A steel disc spring clamps a porcelain insulator along a threaded copper stem. Put something between spring and porcelain so that the glaze isn't chipped.

From the stem's axis: the stem is M48. The porcelain's end face is flat and ground from its 50 mm bore out to 114 mm across. The spring stands on its outer rim, 100 mm across, on a land about 1 mm wide, and presses with 18 kN. The stack has 3 mm of height for this part, and the part must keep that height.

It sits inside the tank in hot ester, for the life of the transformer, and must not bridge the insulator with metal. Four per unit make 600 a year.

All 18 kN arrive on a narrow ring: over a land 1 mm wide at 99 mm diameter that is 58 MPa. Rubber would creep away and let the spring relax. Vulcanised fibre carries it, gives just enough to bed on ceramic, and insulates.

Through 3 mm of thickness the load spreads to a band about 7 mm wide, so the porcelain sees some 8 MPa.

The outside is 112 mm: 6 mm beyond the spring's rim all round, and still inside the flat of the porcelain. The 49 mm bore clears the stem by 0.5 mm a side, so the washer centres itself.

It is a flat ring, routed from 3 mm sheet, with no tool to pay for. A laser would char the edges, and carbon must stay out of the ester.

CAD program (FreeCAD, mm):

```python
"""LV washer. Beds the disc spring on the inner porcelain."""

import FreeCAD as App
import Part
from FreeCAD import Vector

GASKET = 3
LV_STEM = 48
LV_WASHER_D = 112


def ring(bore, outside, high):
    """A ring on z = 0."""
    disc = Part.makeCylinder(outside / 2, high)
    return disc.cut(Part.makeCylinder(bore / 2, high))


result = ring(LV_STEM + 1, LV_WASHER_D, GASKET)
Part.show(result)
```
